A service robot reverses onto a dock to charge. Two of these contacts, one per pole, meet the dock's sprung fingers. 200 are needed a year.

- Current: 8 A at 29.4 V for several hours.
- The finger is 6 x 6 mm. It may land up to 20 mm to either side of the contact's centre and 4 mm above or below it, and must find a smooth flat there.
- The contact lies in an insulating carrier and stands 1 mm proud of its face. The carrier's face is 88 mm wide and the carrier is 20 mm deep; its recess is cut to suit the contact.
- The two contacts sit one above the other, 24 mm apart between centres. At least 5 mm of insulation must stay between them.
- The current leaves at the carrier's back.
- Air carries chlorine or peroxide mist.

Copper carries 8 A without noticeable heat: the section is 18 x 4 = 72 mm². Bare copper would tarnish in the mist, so the contact is nickel plated.

It's a flat plate, 80 x 18 x 4 mm with 3 mm corners, cut by laser, then drilled and countersunk. The height of 18 leaves 6 mm between the poles and covers the finger's ±7 mm.

Two M4 countersunk screws, 62 mm apart, hold it, and one of them also takes the current through to the back. Their 9.2 mm countersinks leave 52.8 mm of plain face between them, and the finger needs 46. The heads sink just below the surface, so nothing catches when the robot docks askew.

The countersink is 2.35 mm deep. In 2 mm sheet it would break through; in 4 mm it leaves 1.65 mm of straight hole under the head.

The model, in CadQuery:

```python
"""Charging contact."""

import cadquery as cq

CLEAR = {3: 3.4, 4: 4.5, 5: 5.5, 6: 6.6, 8: 9.0}
CONTACT = (80, 18, 4)
CONTACT_SCREWS, COUNTERSINK = [(-31, 0), (31, 0)], 9.2

contact = (
    cq.Workplane("XY")
    .box(*CONTACT, centered=(True, True, False))
    .translate((0, 0, -CONTACT[2]))
    .edges("|Z")
    .fillet(3)
    .faces(">Z")
    .workplane(origin=(0, 0, 0))
    .pushPoints(CONTACT_SCREWS)
    .cskHole(CLEAR[4], COUNTERSINK, 90)
)

result = contact
```
